This part closes the lower end of a bearing housing that holds a press's vertical ball screw. It keeps two angular-contact bearings in place and carries a brake underneath.

- Datum: the housing's lower face, 88 mm across, with four M6 threads on a 68 mm circle, 16 mm deep.
- The bearings' outer rings, 47 mm across, end 12 mm inside that face. They must always be clamped; all lengths together scatter by 0.45 mm.
- A locknut of 35 mm diameter turns on the axis, down to 8 mm below the datum.
- The brake is 84 mm across. It has a 37.94 mm pilot, 3 mm high, and four M4 screws on a 72 mm circle, and it needs a flat face. Its torque is 5 N m.
- Worst load: 7.8 kN downward from the bearings.
- Six a year.

The clamping decides the length. A 46.94 mm nose, 12.8 mm long, reaches in to the rings, which lie 12 mm deep, so the flange stays 0.8 mm off the housing. That is more than the 0.45 mm of scatter, and the screws always pull on the rings.

One 38 mm bore does two jobs: it clears the locknut by 1.5 mm all round and centres the brake's pilot. I turn the part from C45, with a flange of 88 x 12 mm. The four M6 heads are sunk 6.5 mm, so the brake lies flat over them, and its M4 threads stand at 45 degrees between them. At 7.8 kN each M6 carries 1,950 N, or 97 MPa on 20.1 mm².

CAD program (build123d, mm):

```python
"""Bearing cover. It clamps the bearings' outer rings; its bore centres the brake.

z = 0 is the cover's lower face, where the brake lies, and the nose points up. The housing's lower face is at z = 12.8.
A name that ends in _H is a height above the press's table top.
"""

import math
from build123d import *

UP = (0, 0, 1)
DOWN = (0, 0, -1)
ON = (Align.CENTER, Align.CENTER, Align.MIN)
UNDER = (Align.CENTER, Align.CENTER, Align.MAX)


def on(way, points):
    """Places at these points, on a face that looks that way."""
    return [Plane(origin=p, z_dir=way).location for p in points]


def raised(points, z, about=(0, 0)):
    return [(about[0] + x, about[1] + y, z) for x, y in points]


def circle(d, angles):
    return [(d / 2 * math.cos(math.radians(a)), d / 2 * math.sin(math.radians(a))) for a in angles]


CLEARANCE = {4: 4.5, 5: 5.5, 6: 6.6, 8: 9, 10: 11, 12: 13.5}
COUNTERBORE = {4: 8, 5: 10, 6: 11, 8: 14, 10: 17.5}
SINK = {4: 4.5, 5: 5.5, 6: 6.5, 8: 8.5, 10: 11}
LEAD_IN = 0.4
REGISTER_PLAY = 0.06
BOSS_D = 88
BOSS_H = 643
THRUST_D = 47
THRUST_H = 655
COVER_T, COVER_GAP, COVER_BORE = 12, 0.8, 38  # the gap is wider than rings, seat and spigot scatter (0.45), so the cover always clamps the rings
COVER_H = BOSS_H - COVER_GAP - COVER_T
COVER_SCREWS = circle(68, (0, 90, 180, 270))
BRAKE_SCREWS = circle(72, (45, 135, 225, 315))


def drilled(places, d, depth):
    with Locations(*places):
        Cylinder(d / 2, depth, align=UNDER, mode=Mode.SUBTRACT)


def mouth(places, d, size=LEAD_IN):
    with Locations(*places):
        Cone(d / 2 - size, d / 2 + size, 2 * size, align=UNDER, mode=Mode.SUBTRACT)


def counterbored(places, size, depth, sink=None):
    drilled(places, CLEARANCE[size], depth)
    drilled(places, COUNTERBORE[size], sink or SINK[size])


def sized_through(places, d, depth):
    """Tapped or reamed right through."""
    drilled(places, d, depth)
    mouth(places, d)


def stepped(*steps, start=0):
    """Round steps (diameter, length), one on the other."""
    for d, length in steps:
        with Locations((0, 0, start)):
            Cylinder(d / 2, length, align=ON)
        start += length


def rims(part, *circles):
    """The round edges (diameter, height) about the axis."""
    return [e for e in part.edges().filter_by(GeomType.CIRCLE) for d, z in circles
            if abs(e.radius - d / 2) < 0.001 and (e.arc_center - Vector(0, 0, z)).length < 0.001]


def top(z):
    return on(UP, [(0, 0, z)])


length, nose = THRUST_H - COVER_H, THRUST_D - REGISTER_PLAY
with BuildPart() as cover:
    stepped((BOSS_D, COVER_T), (nose, length - COVER_T))
    drilled(top(length), COVER_BORE, length)
    chamfer(rims(cover, (BOSS_D, 0), (BOSS_D, COVER_T), (nose, length), (COVER_BORE, 0)), 0.5)
    counterbored(on(DOWN, raised(COVER_SCREWS, 0)), 6, COVER_T)
    sized_through(on(DOWN, raised(BRAKE_SCREWS, 0)), 4, COVER_T)

result = cover.part
```
